Outer face of a centrifuge's lid. Datum: x right, y rearward, z up from the bench, in mm.
- It continues the housing's dome: crown radius 170, flanks 98, turned about an axis that leans 19° forward and stretched 3% lengthwise, top at z 158.5. Its front edge lies at y -79.5. Its lower rim is at z 113 where y is 0, and rises 12.3° rearward.
- A liner, 2.5 thick, is screwed on from below at (±70, -25) and (±62, 47), its upper faces at z 118.5 and 129.5. Its upper edge must be located.
- A round window at (0, 9) is held down here: 27.6 across, top at z 148.5, with a flange 35.6 across whose upper face is at z 144.
- A steel lock hook's flange, upper face z 119, is screwed on at (50, -44) and (41, -39). The lock may pull it down with 100 N at (60, -51.5).
- 50 N pressed on top; wiped with ethanol; flame-retardant.

The hook sets the hardest load. It overhangs its screws, so 100 N at the lock becomes 100 x 22.7 / 10.3 = 220 N on the nearer one. Both bosses therefore run up to the dome and are tied to each other and to the skin by ribs. The ribs are 1.3 mm thick at their free edge, but their draft brings them to about 1.6 mm at the skin, nearly two thirds of the wall, so faint sink marks may show outside. Ribs that start at 1 mm would keep to about half the wall there. The pull-out force still needs a test.

The skin itself is a 2.5 mm moulding in PC-ABS V0. Round the window the dome is dished, and a collar 32 mm across reaches down to hold the window's flange against the liner, so the window needs no screws or glue.

A low lip, 1.4 mm thick, follows the liner's front and sides. Nine small nibs locate the liner's edge: seven on the lip, and one standing alone on the skin just behind each of its ends. Four cored bosses take the liner's tapping screws. Shallow dimples decorate both flanks.

The model, in build123d:

```python
"""Door skin."""

from functools import cache
from math import acos, cos, degrees, radians, sin, tan
from build123d import *

WALL = 2.5
SEAM_AT, SEAM_TILT, SEAM_R, OVAL = (0, -5, 83.7), 19, 121.5, 1.03  # the seam is an oval that rises to the rear
FLANK_R, CROWN_R, FLANK_LEAN = 98, 170, 21.5  # the dome's profile: two arcs
AXIS_Y = 9  # the rotor's axis
DOOR_FRONT = -79.5
DOOR_Z = 113
DOOR_TILT = 12.3
DOOR_CORNER = 7
WELL = [80, 82.5, 91.5, 100, 98, 96.5, 94.5, 91, 86, 81, 78, 76.5, 76]  # radius at every 15 degrees from the front
RIB_T = 1.8
WINDOW_D, WINDOW_Z, DISH_D = 28, 148.5, 52
RING_R, RING_Z, CEILING_Z, LINER_FLARE = 71, 98, 140, 33
LIP_GAP, LIP_T, LIP_H, NIBS = 1.5, 1.4, 2, 9  # the skin's lip round the liner
DOOR_DIMPLES = [(47, 11.5, 151, 10), (50, 26, 151, 13), (60, 36.5, 147, 10), (63.5, 1, 143.5, 14), (65, 13, 144.5, 6), (68, 23.5, 144, 12),
                (75.5, 38.5, 138.5, 8), (81, 26, 136, 7), (78.5, -12.5, 133, 14), (81.5, 7.5, 135, 7), (86.5, 15.5, 132.5, 7), (87.5, -2, 129.5, 7)]
LINER_SCREWS = [(s * x, y, z) for x, y, z in ((70, -25, 116), (62, 47, 127)) for s in (-1, 1)]
HOOK_TOP = 119
HOOK_SCREWS = [(50, -44), (41, -39)]
CUT, KEEP = Mode.SUBTRACT, Mode.INTERSECT
SEAM = Plane(Location(SEAM_AT, (SEAM_TILT, 0, 0)))
DRAFT = tan(radians(1))


def turned(points, rounds=()):
    """A body of revolution about z from (r, z) corners; rounds: (corner's number, radius)."""
    with BuildPart() as body:
        with BuildSketch(Plane.XZ) as profile:
            Polygon(*points, align=None)
            for k, radius in rounds:
                fillet(profile.vertices().sort_by_distance(points[k])[0], radius)
        revolve(axis=Axis.Z)
    return body.part


def taper(d, z0, z1):
    """A boss or core pin of diameter d at z0, which widens toward z1 by its draft."""
    wide = d / 2 + 0.6 * DRAFT * abs(z1 - z0)
    return turned([(0, z0), (d / 2, z0), (wide, z1), (0, z1)])


def pilot(x, y, z, body):
    """The hole for a 2.9 tapping screw in a boss that hangs from a wall, cored up to that wall."""
    return Pos(x, y) * taper(1.85, z + 25, z - 1) & body


def rib(a, b, z0, z1, t=RIB_T):
    """A wall between two places in plan, t thick at z0, which widens toward z1 by its draft."""
    way = Vector(b) - Vector(a)
    with BuildPart() as wall:
        with BuildSketch(Plane((*a, z0), way, (0, 0, z1 - z0))):
            Rectangle(way.length, t, align=(Align.MIN, Align.CENTER))
        extrude(amount=abs(z1 - z0), taper=-0.6)
    return wall.part


def both(shape):
    return [shape, shape.mirror(Plane.YZ)]


def dimples(body, places, depth):
    """Balls that sink dimples of the given diameters into the body, on both sides."""
    balls = []
    for x, y, z, d in places:
        near = Vector(x, y, z)
        face = min(body.faces(), key=lambda f: f.distance_to(near))
        spot, deep = face.distance_to_with_closest_points(near)[1], min(depth * d / 10, depth)
        radius, normal = (d * d / 4 + deep * deep) / (2 * deep), face.normal_at(spot)
        balls += both(Plane(spot + normal * (radius - deep), normal, normal.cross(Axis.Z.direction)) * Solid.make_sphere(radius))
    return balls


@cache
def dome(depth=0):
    centre = Vector(SEAM_R - FLANK_R * cos(radians(FLANK_LEAN)), -FLANK_R * sin(radians(FLANK_LEAN)))
    knee = degrees(acos(centre.X / (CROWN_R - FLANK_R)))
    with BuildPart() as body:
        with BuildSketch(Plane.XZ.rotated((0, 0, 90))):
            with BuildLine():
                flank = CenterArc(centre, FLANK_R - depth, 12 - depth, knee - 12 + depth)
                crown = CenterArc((0, centre.Y - centre.X * tan(radians(knee))), CROWN_R - depth, knee, 90 - knee)
                Polyline(crown @ 1, (0, (flank @ 0).Y), flank @ 0)
            make_face()
        revolve(axis=Axis.Z)
    return SEAM * body.part.transform_geometry(Matrix([[1, 0, 0, 0], [0, OVAL, 0, 0], [0, 0, 1, 0]]))


def door_room(gap=0):
    """What lies behind the door's front edge and above its sloping rim."""
    rim = lambda y: (y, DOOR_Z + y * tan(radians(DOOR_TILT)) - gap / cos(radians(DOOR_TILT)))
    front = DOOR_FRONT - gap
    with BuildPart() as room:
        with BuildSketch(Plane.YZ) as side:
            Polygon(rim(front), rim(150), (150, 190), (front - 2, 190), align=None)
            fillet(side.vertices().sort_by(Axis.Y)[0], DOOR_CORNER + gap)
        extrude(amount=150, both=True)
    return room.part


def well_points(round_r, share, z):
    """Between a circle (share 0) and the outline of the well's mouth (share 1), at every 15 degrees from the rear."""
    radii = [round_r + (r - WELL[-1]) * share for r in WELL[::-1] + WELL[1:-1]]
    return [Vector(r * sin(radians(15 * k)), AXIS_Y + r * cos(radians(15 * k)), z) for k, r in enumerate(radii)]


def loop(points):
    return Wire(Edge.make_spline(points, periodic=True, parameters=list(range(len(points) + 1))))


@cache
def skin_body(depth=0):
    dish = [Wire(Edge.make_circle(r, Plane(Location((0, AXIS_Y, z - 1.15 * depth), (tilt, 0, 90)))))
            for r, z, tilt in ((WINDOW_D / 2, WINDOW_Z, 0), (DISH_D - WINDOW_D / 2, WINDOW_Z + 13.6, 10))]
    return dome(depth) - Solid.make_loft(dish, ruled=True)


def window_hole():
    return Pos(0, AXIS_Y) * taper(WINDOW_D, WINDOW_Z + 2, CEILING_Z)


def liner_points(z, depth=0):
    return well_points(RING_R - 1.2 * depth + (z - RING_Z) * 2 * DRAFT, (z - RING_Z) / LINER_FLARE, z)


def liner_edge(gap):
    """The plan of the line where the liner meets the skin, moved outward by gap."""
    spots = [max((p for p, _ in dome(WALL).find_intersection_points(Axis(low, high - low))), key=lambda p: p.Z)
             for low, high in zip(liner_points(RING_Z), liner_points(CEILING_Z))]
    return [Vector(p.X, p.Y) + Vector(0, gap).rotate(Axis.Z, -15 * k) for k, p in enumerate(spots)]


def skin_lip():
    """A low wall round the liner's front and sides, with nibs that locate it."""
    outer, inner = (Face(loop(liner_edge(gap))) for gap in (LIP_GAP + LIP_T, LIP_GAP))
    with BuildPart() as lip:
        with BuildSketch(Plane.XY.offset(RING_Z)):
            add(outer)
            add(inner, mode=CUT)
            with Locations((0, -45)):
                Rectangle(220, 180, mode=KEEP)
            with Locations(*liner_edge(LIP_GAP / 2 + 0.4)[4::2][:NIBS]):
                Circle(LIP_GAP / 2 + 0.1)
        extrude(amount=60, dir=(0, 0, 1))
        add(dome(WALL / 2), mode=KEEP)
        add(dome(WALL + LIP_H), mode=CUT)
    return lip.part


@cache
def make_door_skin():
    with BuildPart() as skin:
        add(skin_body())
        add(skin_body(WALL), mode=CUT)
        add(door_room(), mode=KEEP)
        add(Pos(0, AXIS_Y) * taper(WINDOW_D + 4, CEILING_Z + WALL + 1.5, WINDOW_Z - 0.6))  # the window's collar
        add(window_hole(), mode=CUT)
        add(skin_lip())
        for x, y in HOOK_SCREWS:  # ribs tie the hook's bosses to each other and to the skin
            add(rib((x - 3.5, y - 7), (x + 3.5, y + 7), HOOK_TOP + 1, HOOK_TOP + 25, 1.3) & dome(WALL / 2))
        add(rib(*HOOK_SCREWS, HOOK_TOP + 0.5, HOOK_TOP + 25, 1.3) & dome(WALL / 2))
        for x, y, z in [(x, y, z + WALL) for x, y, z in LINER_SCREWS] + [(x, y, HOOK_TOP) for x, y in HOOK_SCREWS]:
            add(Pos(x, y) * taper(6, z, z + 25) & dome(WALL / 2))
            add(pilot(x, y, z, dome(WALL - 0.3)), mode=CUT)
        add(dimples(dome(), DOOR_DIMPLES, 0.6), mode=CUT)
    return skin.part


result = make_door_skin()
```
